Two upright sides of a wafer-frame rack need tying together near the base, and the same piece must locate the rack on a machine. Take heights from the base and other sizes from the middle of the piece.

The sides' inner faces are 99 mm left and right. Each has a round-ended mortise 20.5 mm long front to back, 3.3 mm high and 9 mm deep, with its floor 5 mm up. Two M3×5 screws come up through that floor, 104 mm out and 6 mm before and behind the middle; their heads seat 3.3 mm up. The machine's fork takes a key 7 mm wide on the middle line, with its lower face 0.5 mm up. The lowest frame passes 11 mm up.

Frames can push the sides apart with about 30 N. The rack is washed in water with neutral detergent. Make 2,000 a year.

One T section does both jobs: the flange ties the sides and the stem is the machine's key. It is extruded in 6063-T6, sawn, milled at the ends, tapped and anodised.

The flange is 19 mm wide and 3 mm thick, with 1 mm corner radii that settle into the mortise's round ends. It runs 8.5 mm into each side, 0.5 mm short of the mortise's inner end. The stem is 7 mm wide and 4.5 mm high, which puts its lower face 0.5 mm above the base.

Milling the stem away over the tongues leaves two shoulders 198 mm apart. The sides close against these, so the spacing comes from one milled length. The M3 threads go right through the tongue, use all 3 mm of it, and rinse out. The top lies 8 mm up, 3 mm under the lowest frame.

CAD program (OpenSCAD, mm):

```openscad
// Crossbar. z = 0 is the flange's underside, 5 mm above the rack's base.

$fn = 96;

FRAME_FLATS = 212;
FRAME_PLAY = 2;
SLOT_DEPTH = 8;
SPAN = FRAME_FLATS + FRAME_PLAY - 2 * SLOT_DEPTH;  // between the sides' inner faces
BAR_SCREW = 3;
BAR_W = 19;
BAR_T = 3;
BAR_R = 1;
BAR_RIB_W = 7;
BAR_RIB_H = 4.5;
BAR_HOLE_X = 5;
BAR_HOLE_Y = [-6, 6];
TONGUE = 8.5;
BAR_HALF = [[BAR_RIB_W / 2, -BAR_RIB_H], [BAR_RIB_W / 2, 0], [BAR_W / 2, 0], [BAR_W / 2, BAR_T]];
BAR_SECTION = concat(BAR_HALF, [for (i = [len(BAR_HALF) - 1 : -1 : 0]) [-BAR_HALF[i][0], BAR_HALF[i][1]]]);
eps = 0.1;

// T section with its outer and inner corners rounded
module section() {
    offset(r = -BAR_R)
        offset(r = 2 * BAR_R)
            offset(delta = -BAR_R)
                polygon(BAR_SECTION);
}

module bar() {
    difference() {
        rotate([90, 0, 90])
            linear_extrude(height = SPAN + 2 * TONGUE, center = true)
                section();

        // the rib's ends are the shoulders that space the sides
        for (side = [0, 1])
            mirror([side, 0, 0])
                translate([SPAN / 2, -BAR_W / 2 - eps, -BAR_RIB_H - eps])
                    cube([TONGUE + eps, BAR_W + 2 * eps, BAR_RIB_H + eps]);

        for (s = [-1, 1], y = BAR_HOLE_Y)
            translate([s * (SPAN / 2 + BAR_HOLE_X), y, -eps])
                cylinder(h = BAR_T + 2 * eps, r = BAR_SCREW / 2);
    }
}

bar();
```
